- What it does: closes the inboard side of a robot's drive wheel and turns with it, carrying one bearing and the encoder ring.
- Datum: wheel axis; z = 0 at the joint with the hub, z toward the motor.
- Hub: 116 mm outside, 103 mm bore, six M3 threads on a 109.5 mm circle.
- Bearing: 15 x 32 x 9 mm, z -2 to 7; outer ring turns on a fixed axle, 290 N in a knock.
- Encoder ring: 40.04 mm bore, 2.5 mm deep, seated at z 7; it must run true to the bearing.
- Stator's sensor board: from z 2.7 up, radius 28 to 44.5, standing still.
- Swing arm: face at z -10, standing still.
- Mop water reaches the inboard side.
- 6,000 a year.

Everything round here must run true to one bearing: the hub, the encoder ring and the cover itself. So the part is die-cast in A380, then joint face, spigot, encoder pilot and bearing seat are turned in one chucking.

The disc is 3.5 mm thick and stays behind z 0 under the sensor board, 2.7 mm clear. Button heads of the six M3 screws still leave almost 5 mm to the arm. A 102.96 mm spigot, 2.5 mm long, centres the cover in the hub with 0.04 mm of play and carries the radial load, so the 3.2 mm screw holes needn't.

In the middle a boss rises to z 7. Inside is the 32 N7 seat, ending on a lip 1.5 mm thick that touches only the turning outer ring. Outside is a 40 mm pilot, 3 mm long, for the encoder. The 26.8 mm opening leaves the axle free, and the bearing's own seal must keep water out.

The part in build123d (millimetres):

```python
"""Hub cover. Here z = 0 lies 19 mm from the joint with the hub, toward the motor; the joint is at z = -19."""

import math
from build123d import *

RIM_D = 116
MAGNET_D = 103
HUB_Z0 = -19
COVER_T = 3.5
COVER_PCD = 109.5
BEARING_D = 32
BEARING_W = 9
INNER_BEARING_Z = -21
ENCODER_PILOT = (40, 3)


def peg(start, end, d, d_end=None):
    """A cylinder or drafted pin between two points."""
    way = Vector(end) - Vector(start)
    plane = Plane(start, z_dir=way)
    return Solid.make_cone(d / 2, d_end / 2, way.length, plane) if d_end else Solid.make_cylinder(d / 2, way.length, plane)


def drill_through(holes, z0, z1):
    """Upright holes from {diameter: places}."""
    return [peg((x, y, z0), (x, y, z1), d) for d, places in holes.items() for x, y in places]


INNER_END = INNER_BEARING_Z + BEARING_W
RELIEF_R = 13.5
COVER_SCREW_PLACES = [(COVER_PCD / 2 * math.cos(math.radians(a)), COVER_PCD / 2 * math.sin(math.radians(a))) for a in range(30, 390, 60)]
HOUSING_R = BEARING_D / 2 - 0.01  # 6002 seats, N7
COVER_Z, SPIGOT_R, SPIGOT_END = HUB_Z0 - COVER_T, MAGNET_D / 2 - 0.02, HUB_Z0 + 2.5
COVER_SPIGOT = [(SPIGOT_R, HUB_Z0), (SPIGOT_R, SPIGOT_END - 0.5), (SPIGOT_R - 0.5, SPIGOT_END)]
COVER_INSIDE = [(48.1, SPIGOT_END), (47.9, HUB_Z0 + 0.5), (47.4, HUB_Z0), (22, HUB_Z0), (21, HUB_Z0 + 1)]
PILOT_R, PILOT_Z = ENCODER_PILOT[0] / 2, INNER_END - ENCODER_PILOT[1]
COVER_PILOT = [(20.8, PILOT_Z), (PILOT_R, PILOT_Z), (PILOT_R, INNER_END - 0.5), (PILOT_R - 0.5, INNER_END)]  # centres the encoder ring
COVER_SEAT = [(HOUSING_R + 0.5, INNER_END), (HOUSING_R, INNER_END - 0.5), (HOUSING_R, INNER_BEARING_Z)]

with BuildPart() as cover:
    with BuildSketch(Plane.XZ):
        Polygon((RELIEF_R - 0.1, COVER_Z), (RIM_D / 2 - 0.15, COVER_Z), (RIM_D / 2, HUB_Z0), *COVER_SPIGOT, *COVER_INSIDE, *COVER_PILOT, *COVER_SEAT, (RELIEF_R, INNER_BEARING_Z), align=None)
    revolve(axis=Axis.Z)
    add(drill_through({3.2: COVER_SCREW_PLACES}, COVER_Z - 1, HUB_Z0 + 1), mode=Mode.SUBTRACT)

result = cover.part
```
